A pair of angular contact bearings takes the thrust of a 20 mm ball screw. Their outer rings measure 32 mm and stand 0.3 mm proud of an aluminium housing; the inner rings measure 20.4 mm and turn with the screw. Something must clamp the outer rings in place against 2,000 N of pull, while the screw passes through it. On its far side, round the screw, stands a urethane ring buffer of 40 mm outside diameter, which needs a flat seat. The housing gives room for 60 x 60 mm about the screw's axis. Eighty are used each year, in dry indoor air.

A flat plate does all of this, so it is laser cut from 5 mm S235, deburred and blackened.

The central hole is 27 mm. The plate so laps the bearing by 2.5 mm all round, enough to cover the outer ring's face, and stays 3.3 mm clear of the turning inner ring. The bearings stand 0.3 mm proud, so the plate meets them before it meets the housing, and the screws really clamp them.

Four M4 screws sit on a 34 mm square, 24 mm from the axis. Their 7 mm heads just clear the 40 mm buffer, by 0.5 mm. The outside is then 46 mm square.

Each screw carries 500 N of the pull. It acts about 9.3 mm from the ring, and over some 30 mm of plate width the stress from the pull alone is near 40 MPa.

The plate stands clear of the housing, so the screws' own tightening bends it too, and by more. At the usual 3 N m an M4 screw pulls some 3,750 N, which makes 280 MPa, and S235 yields at 235 MPa. The screws must therefore be tightened to 1.5 N m only. Each then pulls about 1,875 N, which makes 140 MPa, and under 180 MPa even with the whole pull added. Together they clamp the rings with 7,500 N against the 2,000 N.

The model, in FreeCAD:

```python
"""Retainer 20."""

import FreeCAD as App
import Part
from FreeCAD import Vector

CLEAR = {3: 3.4, 4: 4.5, 5: 5.5, 6: 6.6, 8: 9, 10: 11}  # ISO 273 medium


def both(half, about=0):
    """Two places, one to each side of a middle."""
    return about - half, about + half


def grid(xs, ys, zs):
    """Every spot that the given coordinates make."""
    xs, ys, zs = (v if isinstance(v, (list, tuple)) else [v] for v in (xs, ys, zs))
    return [(x, y, z) for x in xs for y in ys for z in zs]


BALL_SCREWS = {20: dict(lead=20, thread=680, pair="7002", journal=30, end=(12, 18), tail="6002", groove=14.3, body=39, long=47, flange=(62, 46),
                        holes=(21.65, 12.5), size=5, wall=24, past=27, retainer=(44, 5, 17, 4), lock=(21, 11), coupling=(36, 32, 44),
                        clamp=dict(size=4, long=16, off=13, seat=6, at=(40, 69))),
               12: dict(lead=10, thread=225, pair="708", journal=24, end=(6, 12), tail="686", groove=5.7, body=24, long=40, flange=(40, 30),
                        holes=(11.3, 11.3), size=4, wall=18, past=18, retainer=(34, 4, 13, 3), lock=(14, 9), coupling=(30, 25, 34),
                        clamp=dict(size=3, long=14, off=10.5, seat=5, at=(31, 52)))}


def bore(shape, spots, d, depth):
    return shape.cut([Part.makeCylinder(d / 2, depth, Vector(*spot)) for spot in spots])


def rounded(width, height, radius, thickness):
    """A plate with round corners, centred on the origin."""
    plate = Part.makeBox(width, height, thickness, Vector(-width / 2, -height / 2, 0))
    corners = [e for e in plate.Edges if e.BoundBox.ZLength > thickness / 2]
    return plate.makeFillet(radius, corners)


def retainer_holes(d, z=0):
    return grid(both(BALL_SCREWS[d]["retainer"][2]), both(BALL_SCREWS[d]["retainer"][2]), z)


d = 20

side, t, _, size = BALL_SCREWS[d]["retainer"]
retainer = rounded(side + 2, side + 2, 5, t)
retainer = bore(retainer, [(0, 0, 0)], BALL_SCREWS[d]["past"], t)
retainer = bore(retainer, retainer_holes(d), CLEAR[size], t)

result = retainer
Part.show(result)
```
